A small control card, 44 mm wide, stands upright on the main board of a power supply. Find the connection between them: 14 separate circuits on 16 positions, 100 mA at most. Counted from the left, facing the card's components, positions 13 and 14 stay unused: they part the last two circuits, which swing up to about 400 V, from the other twelve.

Both boards are 1.6 mm thick. The main board has one row of 1.1 mm holes at 2.54 mm pitch, 1.27 mm in front of the card's component face. The card has a matching row, 4 mm above its lower edge, and that edge rests on the main board. Both ends are soldered, and glue carries the card's weight. Solder ends should stand out no more than 1.5 mm, since an earthed floor lies below. The surroundings reach about 85 °C, and plastics must be flame-retardant (V0). 30,000 a year.

A right-angle pin header fits both rows, and at this pitch it is a catalogue part, so nothing is tooled. It has one row of 16 positions, 14 of them with pins, in black glass-filled PBT of grade V0, which also stands the heat of soldering.

The body is 40.6 mm long and 2.54 mm square. It sits on the main board and against the card's face, which puts the pins 1.27 mm in front of the card and helps to square it up. The pins are 0.64 mm square. Across corners that is 0.9 mm, so they enter the 1.1 mm holes with 0.1 mm a side. They rise 4 mm, turn, and pass through the card. Both ends stand out 1.2 mm beyond their board: enough for a solder cone, and inside the 1.5 mm limit.

Positions 13 and 14 have no pins; header makers leave out single pins to order. Pins there, with solder pads of 1.7 mm, would fill the gap beside the 400 V circuits: only 3 × 0.84 = 2.5 mm of bare board would be left, where a 400 V square wave (283 V rms) needs about 2.8 mm. Without pins and pads, 7.62 - 1.7 = 5.9 mm remains. The designers of both boards are therefore asked to leave out the copper round these two holes, on both faces.

The model, in FreeCAD:

```python
"""Header. The card lies flat here, its solder side on z = 0 and its parts toward +z.
Its lower edge and the main board's top are at y = 0; +y is up in the power supply."""

import FreeCAD as App
import Part
from FreeCAD import Vector

PCB, LEAD_OUT = 1.6, 1.2
PIN, PIN_PITCH, PIN_Y = 0.64, 2.54, 4  # the card's right-angle header
PIN_Z = PCB + PIN_PITCH / 2
HEADER_PINS = [(k - 7.5) * PIN_PITCH for k in range(16)]
FITTED_PINS = HEADER_PINS[:12] + HEADER_PINS[14:]  # 13 and 14 stay out, for creepage beside the 400 V circuits
rows = 1

solids = []
for row in range(rows):
    y, z = PIN_Y + row * PIN_PITCH, PIN_Z + row * PIN_PITCH
    length = len(HEADER_PINS) * PIN_PITCH
    housing = Part.makeBox(length, PIN_PITCH, PIN_PITCH, Vector(-length / 2, 0, z - PIN_PITCH / 2))
    solids.append(housing)
    for u in FITTED_PINS:
        pin = Part.makeBox(PIN, PCB + LEAD_OUT + y, PIN, Vector(u - PIN / 2, -PCB - LEAD_OUT, z - PIN / 2))
        lead = Part.makeBox(PIN, PIN, LEAD_OUT + z + PIN / 2, Vector(u - PIN / 2, y - PIN / 2, -LEAD_OUT))
        solids += [pin, lead]

header = solids[0].multiFuse(solids[1:]).removeSplitter()

result = header
Part.show(result)
```
